- Keeps rain out of a wheelchair's joystick while the stick moves freely.
- Datum: top face of the controller's lid, on the stick's axis.
- Lid: 2.5 mm thick, with a 31 mm hole. Under it two screw bosses, 7.6 mm across, stand 20.5 mm from the axis, front and rear.
- Stick: 5 mm steel rod. It tilts 20° every way about a point 9 mm below the datum, and a light spring centres it.
- Knob: its flat underside, 47 mm across, sits 21 mm above the datum.
- The boot must come off and go on by hand, and must not pull the stick off centre.
- Rain, sun, -25 to 50 °C.
- One per chair, 10,000 a year.

Rubber that stays supple in cold and sun is needed: EPDM, pressed and cured round a core, then stripped off it.

Two folds let the stick tilt. From the lip on the lid to the upper neck the wall is 34 mm long but stands only 15 mm high. At 20° the far side has to span about 22 mm, so the folds open and the rubber hardly stretches. The flanks are thin, about 0.7 to 1.4 mm, so that the centring spring can overcome them.

At the foot a groove takes the lid's edge. Its neck fills the 31 mm hole, and a 34 mm flange, 1.5 mm thick, snaps under the lid. The two screw bosses, 33.4 mm apart, dent its edge by 0.3 mm each, which the rubber takes. Above the lid lies a lip, also 34 mm across and solid up to the first fold, with its underside 0.3 mm below the datum. The groove is thus 2.2 mm high and pinches the 2.5 mm lid all round. With the first fold alone above the lid, the groove would be 3 mm high, and as the neck has no squeeze in its hole, rain could creep in. At the top a 1.2 mm disc closes round the stick. Its 4.7 mm hole is smaller than the 5 mm rod and grips it. The boot ends 21 mm up, right under the knob, which covers that joint.

The model, in CadQuery:

```python
"""Boot. Z = 0 is on the stick's axis, 24 mm below the top face of the lid."""

import cadquery as cq

SHELL = 2.5
COLLAR_TOP = 24
BOOT_HOLE = 31
STICK_GRIP = 4.7


def turned(*corners):
    """A solid of revolution about Z from corners (r, z)."""
    return cq.Workplane("XZ").polyline(corners).close().revolve(360, (0, 0), (0, 1))


neck = BOOT_HOLE / 2
folds = [(r, COLLAR_TOP + z) for r, z in ((neck, 0.5), (24, 3.5), (neck, 7.5), (21.5, 11.5), (13, 16), (12, 21))]
inner = [(r - 2.6 if r > 20 else r - 1.6, z - 1.2 * (k == len(folds) - 1)) for k, (r, z) in enumerate(folds)]
lip = COLLAR_TOP - SHELL
groove_top = COLLAR_TOP - 0.3  # the groove is lower than the lid is thick, and pinches it
boot = turned((neck - 1.6, lip - 1.5), (neck + 1.5, lip - 1.5), (neck + 1.5, lip), (neck, lip),
              (neck, groove_top), (neck + 1.5, groove_top), (neck + 1.5, COLLAR_TOP + 1),
              *folds[1:], (STICK_GRIP / 2, folds[-1][1]), (STICK_GRIP / 2, inner[-1][1]), *inner[::-1])

result = boot
```
